A prize crane's bridge has two ends, joined by the trolley's rails. One part number must serve both. Origin: midway between the axles; s sideways, h up, in mm.
- 16 mm flanged bearings at s ±85, h 0.
- Motor inside: shaft at s 30, h 0; M4 screws at s 0 and 42, h ±14; case up to h 20.
- Rails end on the inside: M6 screws at s ±74, h −71.
- Rail keepers outside: M4 at s ±12, h −41.
- A switch striker inside, M4 at h −57 and −45, s 48 at one end and −48 at the other.
- 12 mm buffers inside at s ±56, h −92. Fixed buffers meet the part's edges at s ±108, h 14.
- Switches: M2 pairs, 9.5 apart, round s ±94, h −38.
- Connector, 21 by 14.5, at s −22, h −72; cable clips, M4 at s 4 and 72, h −88.
- The rails bring up to 40 N. 16,000 a year.

All these parts bolt to one upright plane, so a flat plate of 2 mm steel does the work. It is blanked, bent once and zinc plated, with the bearing seats reamed to 15.99 mm.

Both ends get all the holes, and the striker's are there at s 48 and −48. The plate can then go in at either end, and 16,000 a year come from one set of tools.

It is 216 mm wide, so that its edges meet the fixed buffers. The upper edge is bent inward by 16 mm at h 25, which stiffens the plate and clears the motor's case by 3 mm. The lower edge, at h −102, lies just under the glued buffers. Below h −45 the sides run in to a width of 140 mm, since nothing is mounted there.

The M4 threads have collars drawn 1.7 mm high, for 3.7 mm of thread. Each collar points away from the part that is screwed on, which so lies flat.

The model, in build123d:

```python
"""End plate. Front and rear are alike; the rear one carries motor, switches, connector and cable clips.
Drawn lying flat: x is s, y is h, and z points outward from the outer face."""

import math
from build123d import *

CLEAR = {2: 2.4, 3: 3.4, 4: 4.5, 6: 6.6, 8: 8.4}  # clearance holes by thread
TAP_COLLAR = {2: 0.8, 3: 1.3, 4: 1.7}  # drawn round tapped holes in sheet, which then hold more thread than a nut
SHEET_T = 2
RAIL_D = 12
WHEELBASE = 170
MOTOR_S = 30
BEARING_D = 16
BEARING_FLANGE = 1.1
BEARING_SEAT = BEARING_D - 0.01
WHEEL_R = 15
RAIL_AT = 15.9
TREAD_GIVE = 0.03  # the treads flatten under the weight
RAIL_DOWN, RAIL_OUT = WHEEL_R + RAIL_D / 2 - TREAD_GIVE, BEARING_FLANGE + RAIL_AT
KEEPER_SCREWS = [(-12, -41), (12, -41)]
SWITCH_IN = 14
STRIKER_W = 12
STRIKER_SCREWS = (11, 23)
STRIKER_OFF = SHEET_T + 1 + STRIKER_W / 2  # from the outside of the wall that carries the switch
SWITCH_PITCH = 9.5
SWITCH_PRESS = 2.2
LEVERS = {"Microswitch": dict(tip=(10, 11.5), r=0, swing=10), "End switch": dict(tip=(6.2, 13.6), r=2.4, swing=12)}
TRAVEL_MOTOR = dict(box=(20, 38, 40, 26), can=(31, 57), thread=4, holes=[(x, y) for x in (12, -30) for y in (-14, 14)], shaft=(8, 3, 28))
CONNECTORS = {"Connector": (27, 21), "Branch connector": (21, 14.5)}  # panel cut-outs of a 12-way and a 6-way Mate-N-Lok
P_CLIP_ARM = 10
TROLLEY_W = 114
AXLE_UP = 90
TROLLEY_SWITCH_UP = 58
BRIDGE_UP = 50
END_PLATE_W, END_PLATE_TOP, END_PLATE_FOOT, END_PLATE_LIP = 216, 25, -102, 16
BRIDGE_SWITCH_H = -38
BRIDGE_CONNECTOR = (-22, -72)
BRIDGE_CLIPS = [((14, -88), 180), ((62, -88), 0)]  # place, turn
TROLLEY_GAUGE = TROLLEY_W + 2 * RAIL_OUT


def outline(*corners):
    """A polygon; a third number rounds that corner."""
    points = [c[:2] for c in corners]
    if sum(a[0] * b[1] - a[1] * b[0] for a, b in zip(points, points[1:] + points[:1])) < 0:
        points.reverse()
    with BuildSketch() as sketch:
        Polygon(*points, align=None)
        for x, y, radius in (c for c in corners if len(c) == 3):
            fillet(sketch.vertices().sort_by_distance((x, y, 0))[0], radius)
    return sketch.sketch


def symmetric(half):
    return outline(*half, *[(-x, *rest) for x, *rest in reversed(half)])


def holes(*sets):
    """Circles: each set is a diameter and its places."""
    with BuildSketch() as sketch:
        for diameter, places in sets:
            with Locations(*places):
                Circle(diameter / 2)
    return sketch.sketch


def tap_collars(thread, t, places):
    with BuildSketch() as sketch:
        add(holes((thread + t, places)))
        add(holes((thread, places)), mode=Mode.SUBTRACT)
    return sketch.sketch


def angle(along_x, along_y, t):
    """An L of sheet with its outer corner on the origin; the signs say where the legs point."""
    tx, ty = math.copysign(t, along_x), math.copysign(t, along_y)
    return outline((0, 0, 2 * t), (along_x, 0), (along_x, ty), (tx, ty, t), (tx, along_y), (0, along_y))


def turned(point, degrees):
    c, s = math.cos(math.radians(degrees)), math.sin(math.radians(degrees))
    return (point[0] * c - point[1] * s, point[0] * s + point[1] * c)


def pattern(points, origin, degrees=0):
    return [(origin[0] + x, origin[1] + y) for x, y in (turned(p, degrees) for p in points)]


def switch_holes(switches):
    return [p for place, turn, _ in switches for p in pattern([(-SWITCH_PITCH / 2, 0), (SWITCH_PITCH / 2, 0)], place, turn)]


def end_switches(length, height):
    """The two switches inside a wall, their rollers up and toward its ends: place, turn and hand."""
    return [((way * (length / 2 - SWITCH_IN), height), 0, way) for way in (1, -1)]


def striker_height(switch_height):
    """The underside of the blade that holds an end switch pressed."""
    lever = LEVERS["End switch"]
    return switch_height + lever["tip"][1] + lever["r"] - SWITCH_PRESS


def striker_screws(s, height):
    """At both sides, so that opposite plates are alike."""
    return [(way * s, height + up) for way in (1, -1) for up in STRIKER_SCREWS]


def clip_screw(place, turn):
    return pattern([(P_CLIP_ARM, 0)], place, turn)[0]


def running_gear_holes(motor):
    bearings = (BEARING_SEAT, [(-WHEELBASE / 2, 0), (WHEELBASE / 2, 0)])
    drive = [(10, [(MOTOR_S, 0)]), (CLEAR[4], pattern(TRAVEL_MOTOR["holes"], (MOTOR_S, 0)))]
    return holes(bearings, (4, KEEPER_SCREWS), *(drive if motor else []))


BRIDGE_SWITCHES = end_switches(END_PLATE_W, BRIDGE_SWITCH_H)
TROLLEY_RAILS = [(way * TROLLEY_GAUGE / 2, -BRIDGE_UP - RAIL_DOWN) for way in (1, -1)]
TROLLEY_STRIKER = (TROLLEY_W / 2 - STRIKER_OFF, striker_height(TROLLEY_SWITCH_UP - AXLE_UP - BRIDGE_UP))

half, strikers = END_PLATE_W / 2, striker_screws(*TROLLEY_STRIKER)
clips = [clip_screw(*clip) for clip in BRIDGE_CLIPS]
with BuildPart() as plate:
    extrude(Plane.ZY * (Pos(0, END_PLATE_TOP) * angle(-END_PLATE_LIP, END_PLATE_FOOT - END_PLATE_TOP, SHEET_T)), half, both=True)
    extrude(symmetric([(half - 38, END_PLATE_FOOT, 6), (half, -45, 6), (half, END_PLATE_TOP)]), -END_PLATE_LIP, mode=Mode.INTERSECT)
    with BuildSketch():
        add(running_gear_holes(True))
        add(holes((CLEAR[6], TROLLEY_RAILS), (2, switch_holes(BRIDGE_SWITCHES)), (4, strikers + clips)))
        with Locations(BRIDGE_CONNECTOR):
            RectangleRounded(*CONNECTORS["Branch connector"], 1)
    extrude(amount=-SHEET_T, mode=Mode.SUBTRACT)
    extrude(Plane.XY.offset(-SHEET_T) * tap_collars(4, SHEET_T, KEEPER_SCREWS + clips), -TAP_COLLAR[4])
    extrude(tap_collars(4, SHEET_T, strikers), TAP_COLLAR[4])

result = plate.part
```
